In a robot's wrist a short shaft takes the tilt drive from a mitre gear to a belt pulley. Datum: the apex of the mitre gears, distances along the shaft.

- Mitre gear: bore Ø8 H7 from 12.2 to 22 mm, with a flat 3 mm from the axis that ends at 21 mm; the last millimetre is round. Nothing may reach past 11 mm toward the apex.
- Two 10 × 19 × 5 ball bearings in one sleeve, at 22 to 27 and 52 to 57 mm. Both are pressed on by their inner rings, and the sleeve goes on between them.
- Pulley: bore Ø8 H7 from 69 to 80 mm, with the same flat from 70 to 79 mm and round mouths; belt centre at 74.5 mm. A cover closes the room at 83 mm.
- Belt pull on the shaft up to 210 N, torque 1.2 N m peak, reversing, 4700 rpm.
- One per robot, 400 a year.

Both bearings must go on from one end, with the sleeve in between. The shaft therefore rises in steps from the gear end: Ø8 for the gear, Ø10 for the bearings, then a Ø12 collar that stops the outer one and, on its other side, the pulley. The gear's hub holds the inner bearing.

The belt acts 20 mm beyond the outer bearing's middle. 210 N × 20 mm on a Ø10 section is 43 MPa, and the torque makes about 17 MPa of shear in the Ø8 ends with their flats. Quenched and tempered 42CrMo4 bar carries this reversing load with ample margin and takes a fine ground seat.

The bearing seat is ground 0.004 mm over size to grip, the two ends 0.01 mm under so that gear and pulley slide on. Each end has a milled flat, 1 mm deep, for drive and set screw. It stops 0.5 mm before the shoulder, which stays whole.

CAD program (CadQuery, mm):

```python
"""Far cross shaft."""

import cadquery as cq

TIGHT, EASY = 0.004, 0.01  # ground seats: k5 over size in bearings, g6 under size in hubs
EDGE = 0.3  # every outside corner is broken

LARGE_MITRE = (30, 5.5, 22)
FAR_BELT = (69, 9, 24)
FAR_SLEEVE_LENGTH = 35

START = 13
SHOULDER = LARGE_MITRE[2] + FAR_SLEEVE_LENGTH
END = FAR_BELT[0] + 11


def step(d, z0, z1):
    """A cylinder about z from z0 to z1."""
    return cq.Workplane("XY", origin=(0, 0, z0)).circle(d / 2).extrude(z1 - z0)


def flat(d, z0, z1):
    """The cutter for the driving flat of a shaft end, on its +x side."""
    return (
        cq.Workplane("XY", origin=(d / 2 - 1, 0, z0))
        .box(2, d + 8, z1 - z0, centered=(False, True, False))
    )


gear_end = step(8 - EASY, START, LARGE_MITRE[2]).faces("<Z").edges().chamfer(EDGE)
bearing_seat = step(10 + TIGHT, LARGE_MITRE[2], SHOULDER).faces("<Z").edges().chamfer(EDGE)
collar = step(12, SHOULDER, FAR_BELT[0]).edges("%CIRCLE").chamfer(EDGE)
pulley_end = step(8 - EASY, FAR_BELT[0], END).faces(">Z").edges().chamfer(EDGE)

result = (
    gear_end
    .union(bearing_seat)
    .union(collar)
    .union(pulley_end)
    .cut(flat(8, START - 4, 21.5))  # Gear flat
    .cut(flat(8, FAR_BELT[0] + 0.5, END + 4))  # Pulley flat
)
```
